At each side of a sloping windscreen a plate has to clamp the screen's metal carrier to the pillar and hide the joint. This one is the upper of two. Sizes are from its M4 screw point, on the pillar's centre line.

- The pillar's outer face is 8 mm outboard, and its upper end 26.4 mm up the slope.
- The carrier lies flat under the plate and ends 6 mm outboard and 10 mm up.
- The screen's panels, 1.6 mm thick on the same carrier, have a straight edge 24 mm inboard.
- The lower plate ends 24 mm down the slope.
- A 50 N push on the screen presses the carrier onto the pillars, so the plate only has to keep it from lifting.
- Visible, indoors; 20 a year, left and right.

With the push taken by the pillar, the plate needs only enough stiffness to spread one screw's clamping. I use 1.21 mm 5052, laser-cut, tumbled and black anodised. It lies just below the face of the 1.6 mm panels next to it.

It is 32 mm wide, from the pillar's outer face to the panels' edge, and 48 mm long. That starts it at the lower plate and ends it 2.4 mm short of the pillar's end.

One 4.5 mm hole is enough. A plate on one screw could turn, but here its long straight edge lies against the panels. The hole is 8 mm from one long edge and midway along the length, so the same piece turned over fits the other side.

The model, in CadQuery:

```python
"""Medium cover."""

import cadquery as cq

RAIL = 16
MID = RAIL / 2
M4_HOLE = 4.5
SHEET = 1.21
COVER_W = 32
COVER_MEDIUM = 48

length = COVER_MEDIUM

result = (
    cq.Workplane("XY")
    .center(COVER_W / 2 - MID, 0)
    .rect(COVER_W, length)
    .center(MID - COVER_W / 2, 0)
    .circle(M4_HOLE / 2)
    .extrude(SHEET)
)
```
